A rocking arm on a driverless carrier turns on a fixed 25 mm pin between two frame plates whose facing sides are 144 mm apart. We need the piece that holds the arm's two bearings.

The bearings are bought flanged bushes, 32 mm outside for an H7 seat and 20 mm long in all, including a 39 × 3.5 mm flange. One goes in from each end, with its flange toward the frame plate. Allow 0.5 mm of play at each side.

The arm is a 15 mm steel plate whose middle lies 100 mm from the inner frame plate. Its hole will be cut to suit you. A wheel pushes up with 4.7 kN, 60 mm outboard of the arm's middle, a swivel castor under the arm pushes up as far as 30 mm to either side of the arm's middle, and the pin sees up to 9.5 kN in all. The swing is only 3° each way, but it never stops while the carrier travels. Make 600 a year.

The length follows from the gap: 144 less two 3.5 mm flanges and two plays of 0.5 mm leaves 136 mm. Using all of it sets the bush centres 123 mm apart. The wheel's offset tips the arm with 4.7 kN × 60 mm = 282 Nm. The arm also sits 28 mm outboard of the boss's middle, which adds 9.5 kN × 28 mm = 266 Nm. In a turn the castor can swing its 4.8 kN outboard by 30 mm, for another 144 Nm. Over 123 mm, the three put 5.6 kN more on the outer bush and take as much off the inner one. With its half of the 9.5 kN, the outer bush then bears up to 10.4 kN, or 21 MPa on its 25 × 20 mm bore, and must be bought with a rating for that while it swings.

The outside is 50 mm. That backs the whole 39 mm flange and leaves a 9 mm wall round the 32 mm bore, enough to weld to the arm. The material is S235, like the plate, so the weld needs no special care.

It starts as thick tube, faced and chamfered 1 mm on the lathe. Both bush seats are bored in one set-up after welding. Bored earlier, they would be pulled out of line by the weld, which sits nearer one end.

The part in build123d (millimetres):

```python
"""Pivot boss. z = 0 is its middle, 72 mm from the inner frame plate."""

from build123d import *

LEAD_IN = 1
PLATE = 6
BAY_W = 288
CHEEK_Y = 294
BOSS_D = 50
BOSS_PLAY = 0.5
BUSH_D = 32
BUSH_FLANGE_T = 3.5
WEB_Y = BAY_W / 2 + PLATE
BOSS_L = CHEEK_Y - WEB_Y - 2 * (BUSH_FLANGE_T + BOSS_PLAY)


def round_step(d, z0, z1, mode=Mode.ADD):
    """A diameter from z0 to z1, in the open part."""
    with Locations((0, 0, (z0 + z1) / 2)):
        Cylinder(d / 2, abs(z1 - z0), mode=mode)


outer = BOSS_D
inner = BUSH_D
z0 = -BOSS_L / 2
z1 = BOSS_L / 2
edge = LEAD_IN

with BuildPart() as piece:
    round_step(outer, z0, z1)
    round_step(inner, z0, z1, Mode.SUBTRACT)
    if edge:
        chamfer(piece.edges().filter_by(GeomType.CIRCLE), edge)

result = piece.part
```
